The steel box that holds the hydraulic valves of a glass lifter needs a bottom, which joins walls 280 mm apart lengthways and spans 187 mm from the back plate to the open outer side. Measured from the inner corner of front wall and back plate, ten Ø13 oil hoses drop through it at 63.5 to 215.5 mm along, in rows 59 and 119 mm from the back, and control cables pass anywhere from 30 to 256 mm along and up to 162 mm out. The lines move a little as the machine shakes, they must be replaceable with their end fittings on, and water must not collect; 150 boxes are built a year.

One large window is better here than a row of holes. Hoses go through with their fittings on, any cable finds its own way, and water runs out.

The window is 250 × 143 mm with 15 mm corner radii. It leaves a rim 15 mm wide at the ends and 22 mm along the long sides, so it runs from 15 to 265 mm along and from 22 to 165 mm out. That takes in every hose and cable. A glued edge trim of angle section can follow the corners and keep the cut edge off the hoses. Its lip goes on the underside: a push-on trim also has a lip on top, which would hold water on the rim.

The rim ties the walls together at the bottom, where the box would otherwise be open. It is cut by laser from 4 mm S235 and welded to the walls. It carries no load beyond that, so mild steel is enough and no folds are needed.

The model, in CadQuery:

```python
"""Box floor. The origin is the middle of its underside; the inner corner of front wall and back plate lies at x = -140, y = 93.5."""

import cadquery as cq

BOX_X, BOX_Z, BOX_Y, BOX_T, BOX_BACK_T, BOX_FLOOR_T = (1160, 1445), (785, 1090), (70, 263), 2.5, 6, 4
BOX_WALL = BOX_Y[0] + BOX_BACK_T
BOX_INSIDE = (BOX_X[1] - BOX_X[0] - 2 * BOX_T, BOX_Y[1] - BOX_WALL, BOX_Z[1] - BOX_Z[0] - BOX_FLOOR_T - 2 * BOX_T)
BOX_WINDOW = (BOX_INSIDE[0] - 30, BOX_INSIDE[1] - 44, 15)

# hoses and cables leave downward
window = (
    cq.Workplane("XY")
    .rect(*BOX_WINDOW[:2])
    .extrude(BOX_FLOOR_T)
    .edges("|Z")
    .fillet(BOX_WINDOW[2])
)
plate = cq.Workplane("XY").rect(*BOX_INSIDE[:2]).extrude(BOX_FLOOR_T).cut(window)

result = plate
```
